Design the small passive knuckle that hangs a leg from the upper plate of a robot arm's joint. It turns on two 4 mm pins at right angles, their axes 21 mm apart. The first pin lies 9 mm below the plate, between lugs with bearing faces 13.2 mm apart, and the knuckle swings 45° each way on it. The second is held in a link's fork, 14.2 mm between bearing faces, whose bridge is 7.5 mm from the pin. The fork swings on it from 16° to one side of the knuckle's long axis to 74° to the other.

The leg pushes with up to 15 N along the second pin. Any looseness is multiplied at the arm's tip, so both pivots must run without wobble. Dry indoor use; 15 pieces a year.

Looseness is the main concern, so each pin runs in two 4 x 9 x 4 mm ball bearings, pressed into reamed seats at the two ends of an eye. The eyes are 13 and 14 mm wide, 0.2 mm less than the gaps they fill. The bearings stop an eye from tilting, but left open, that 0.2 mm would be end play, and the leg would slide so far along the second pin whenever its push reverses. It is taken up on both pins with shim rings between the inner rings and the bearing faces: 4 mm bore, at most 5.5 mm outside, 0.1 mm thick. They are slid in beside the eye before its pin is entered, as many as go in without force. Two fill the nominal gap; where the prints differ from it, less than 0.1 mm of play is left.

15 N at a lever of 21 mm is 0.32 N m. The second eye's bearings are 10 mm apart, so each takes about 32 N, far below their 225 N static rating.

Both eyes are 13 mm across. That leaves 2 mm of plastic round a bearing, 2.5 mm to the plate above and 1 mm to the fork's bridge. The corners of the second eye's outline lie 7.04 mm from its pin, so they pass the bridge with just under 0.5 mm. A solid block joins them.

It is solid PLA, printed lying down with the first eye upright, so that this eye's bore comes out round. The second eye then lies across the layers; its outline meets the bed at 45° and prints without support.

CAD program (build123d, mm):

```python
"""Lower knuckle. Each eye is 0.2 mm narrower than the gap it fills, which leaves room for shim rings."""

import math
from dataclasses import dataclass
from build123d import *

LEAD_IN = 0.4  # chamfer at the seats' mouths
BEARING_D = 9
BEARING_W = 4
SEAT_D = BEARING_D - 0.03  # reamed, a press fit
SHOULDER_D = 8.2  # bears on the outer ring only
EYE_D = 13  # also the width of the links
RADIAL_W = EYE_D  # over the bearings of a radial pivot
MODULE = 1.5
PINION_TEETH, PINION_SHIFT, SECTOR_SHIFT = 13, 0.4, 0.2
GEAR_W = 8
PINION_R = MODULE * (PINION_TEETH / 2 + PINION_SHIFT + 1)
SERVO_W = 20
AXIS_H = SERVO_W / 2 + 0.4


@dataclass(frozen=True)
class Stage:
    """Sizes of one joint of the arm; the knuckle uses only offset and cross_w."""
    name: str
    plate_d: float
    floor_d: float
    floor_t: float
    gap: float  # between floor and frame
    frame_t: float
    top_t: float
    post_r: float
    horn: float  # from the drum's axis to the servo's horn
    teeth: int  # of the sector's full circle
    sector_teeth: int
    rise: float  # of the radial pivots over the top plate
    circle: float  # radius on which the cross pivots lie
    offset: float  # from a radial to its cross pivot
    link: float  # between a link's pivots
    bow: float
    flat: float  # length of the bow's middle
    bar: float  # thickness of the bow
    bridge: float  # thickness of a fork's bridge
    cross_w: float  # over the bearings of a cross pivot
    bend: float

    @property
    def tip_r(self):
        return MODULE * (self.teeth / 2 + SECTOR_SHIFT + 1)

    @property
    def root(self):
        """From the drum's axis to the middle of a sector's hub."""
        return self.horn + GEAR_W - RADIAL_W / 2

    @property
    def height(self):
        return self.floor_t + self.gap + self.frame_t + self.top_t

    @property
    def drop(self):
        """How far the pinion's axis lies below the sector's."""
        return self.gap + self.frame_t + self.top_t + self.rise - AXIS_H

    @property
    def side(self):
        """How far the pinion's axis lies beside the sector's."""
        return math.sqrt((self.tip_r + PINION_R - 2 * MODULE) ** 2 - self.drop**2)


LOWER = Stage("lower", plate_d=120, floor_d=117, floor_t=6, gap=16, frame_t=6, top_t=5, post_r=53, horn=37, teeth=36, sector_teeth=12, rise=14,
              circle=30, offset=21, link=88, bow=44, flat=25, bar=8, bridge=6, cross_w=14, bend=86)


def revolved(outline):
    """A solid of revolution about z, from (radius, z) points."""
    with BuildPart(mode=Mode.PRIVATE) as solid:
        with BuildSketch(Plane.XZ):
            Polygon(*outline, align=None)
        revolve(axis=Axis.Z)
    return solid.part


def bearing_seats(length):
    """A bearing seat at each end of an eye, with the shoulder between."""
    end, floor = length / 2, length / 2 - BEARING_W
    half = [(SHOULDER_D / 2, floor), (SEAT_D / 2, floor), (SEAT_D / 2, end - LEAD_IN), (SEAT_D / 2 + LEAD_IN, end), (0, end)]
    return revolved([(r, -z) for r, z in reversed(half)] + half)


def eye_outline(length):
    """A strip of the eyes' width, round about two pivots this far apart; the rounds meet the print bed at 45 degrees."""
    r = EYE_D / 2
    land, slope = r * math.tan(math.radians(22.5)), r * math.sqrt(0.5)  # flats in place of a full round
    with BuildSketch(mode=Mode.PRIVATE) as outline:
        with BuildLine():
            for way, y in ((1, length), (-1, 0)):
                ThreePointArc((slope, y + way * slope), (0, y + way * r), (-slope, y + way * slope))
            for x in (1, -1):
                Polyline((x * slope, -slope), (x * r, -land), (x * r, length + land), (x * slope, length + slope))
        make_face()
    return outline.sketch


def cross_knuckle(stage):
    """Two eyes at right angles. The origin is the middle of the first, radial one; z points down from the plate, to the second, cross one."""
    with BuildPart(mode=Mode.PRIVATE) as knuckle:
        with BuildSketch(Plane.XZ):
            add(eye_outline(stage.offset))
            Rectangle(2 * EYE_D, 2 * EYE_D, align=(Align.CENTER, Align.MAX), mode=Mode.SUBTRACT)
        extrude(amount=stage.cross_w / 2, both=True)
        Cylinder(EYE_D / 2, RADIAL_W, rotation=(0, 90, 0))
        add(bearing_seats(RADIAL_W), rotation=(0, 90, 0), mode=Mode.SUBTRACT)
        with Locations(Location((0, 0, stage.offset), (90, 0, 0))):
            add(bearing_seats(stage.cross_w), mode=Mode.SUBTRACT)
    return knuckle.part


with BuildPart() as knuckle:
    add(cross_knuckle(LOWER))

result = knuckle.part
```
